The rear driveshaft of a model truck has to change length as the axle moves, and this sleeve joins its two steel ends. Both are hexagons 12 mm across flats, at full size from 15 mm to about 54 mm from their joints, and the joints' centres are 199.5 mm apart at rest. The front end is fixed by a 3 mm pin, 16 mm long, 30 mm from the front joint; the rear end slides up to 6 mm either way. Between 72 and 94 mm from the front joint the shaft runs through a tunnel 33 mm wide at its height, where its axis swings up to 6 mm sideways. It carries 3.3 N m in sand and damp. Yearly need: 10,000.

A constant section suits an extrusion: aluminium 6061-T6 with the hexagon bore already in it, sawn to length, cross-drilled and anodised against wear and damp. No broaching is needed.

The bore is 12.3 mm across flats, which gives the 12 mm ends 0.3 mm of play to slide. Outside it is 18 mm round. That leaves 1.9 mm of wall at the hexagon's corners, and about 1.5 mm to the tunnel's side when the shaft swings fully.

The length is 159 mm. The sleeve starts 16 mm from the front joint, just past the start of the full hexagon. It stops 24.5 mm from the rear joint, so 9.5 mm of bare hexagon is left there for the 6 mm of slide. The pin's hole is 3.1 mm, 14 mm from the front end. The 16 mm pin then lies 1 mm below the surface at both sides and can't catch on anything.

CAD program (FreeCAD, mm):

```python
"""Shaft sleeve. z runs rearward from its front end, which lies 16 mm behind the front joint."""

import math

import FreeCAD as App
import Part
from FreeCAD import Vector

X = Vector(1, 0, 0)
WHEELBASE = 488
TYRE_R = 76
DRIVE_Z = 90
BONE_PIN = 3
YOKE_PIN = 30
SLEEVE_D = 18
SLEEVE_AF = 12.3
SLEEVE_ENDS = (16, 24)
OUTPUT_CUP = 28
PINION_CUP = 61
CENTRE = Vector(200, 0, DRIVE_Z)
AXLE = Vector(WHEELBASE, 0, TYRE_R)
DRIVESHAFT = CENTRE + X * OUTPUT_CUP, AXLE - X * PINION_CUP
SLEEVE_L = round((DRIVESHAFT[1] - DRIVESHAFT[0]).Length) - sum(SLEEVE_ENDS)

hole = YOKE_PIN - SLEEVE_ENDS[0]
pin = Part.makeCylinder((BONE_PIN + 0.1) / 2, 2 * SLEEVE_D, Vector(-SLEEVE_D, 0, hole), X)

corner_r = SLEEVE_AF / 2 / math.cos(math.radians(30))
hexagon = [
    Vector(corner_r * math.cos(math.radians(a)), corner_r * math.sin(math.radians(a)), 0)
    for a in range(30, 390, 60)
]
bore = Part.Face(Part.makePolygon(hexagon + hexagon[:1])).extrude(Vector(0, 0, SLEEVE_L))
sleeve = Part.makeCylinder(SLEEVE_D / 2, SLEEVE_L).cut(bore).cut(pin)

result = sleeve
Part.show(result)
```
